- Holds the inner ring of a crossed roller bearing down on a fixed housing.
- Datum: the bearing's upper face. The inner ring has a 100 mm bore, is 112.4 mm outside, and stands still; the outer ring turns.
- The housing's nose fills the bearing's bore. From 70 to 80 mm in diameter it ends 0.08 mm below the datum, and from 80 to 100 mm it ends 0.6 mm below.
- Twelve M4 screws rise through the housing on an 88 mm circle, to 6 mm above the datum. Each pulls with 1.87 kN.
- The bearing ring needs about 10 kN all round.
- A turning well surrounds the part: 110 mm in diameter, with its roof 7.5 mm above the datum. A 46 mm rotor turns on the axis.
- Clean room; 60 a year.

Since the nose already has a raised land 0.08 mm short of the bearing, the clamp can be a plain flat ring. It touches the bearing first, and the screws then draw its inner edge down onto the land. Held on both sides of the screws, it hardly dishes. The screws lie about midway, so some 46% of their 22 kN reaches the bearing.

It is turned from 6061 and drilled. The outside is 106 mm, which gives a 3 mm wide bite on the bearing ring and stays 2 mm inside the turning well. The bore is 70 mm, level with the inside of the land and well clear of the rotor.

The thickness is 6.5 mm. That leaves 1 mm to the turning roof and gives each M4 screw 6 mm of thread, 1.5 diameters. The threads go right through. Small chamfers keep the edges from marking the bearing.

CAD program (CadQuery, mm):

```python
"""Inner clamp."""

import cadquery as cq

BEARING_BORE = 100
SHOULDER = 3
CLAMP_SCREWS = 12
INNER_CLAMP_T = 6.5
INNER_SCREWS = 44
STATOR_D = 76
INNER_SHOULDER_D = BEARING_BORE + 2 * SHOULDER

clamp = (
    cq.Workplane("XY")
    .circle(INNER_SHOULDER_D / 2)
    .circle((STATOR_D - 2 * SHOULDER) / 2)
    .extrude(INNER_CLAMP_T)
    .edges("%CIRCLE")
    .chamfer(0.3)
    .faces(">Z")
    .workplane(origin=(0, 0, 0))
    .polarArray(INNER_SCREWS, 15, 360, CLAMP_SCREWS)
    .hole(4)
)

result = clamp
```
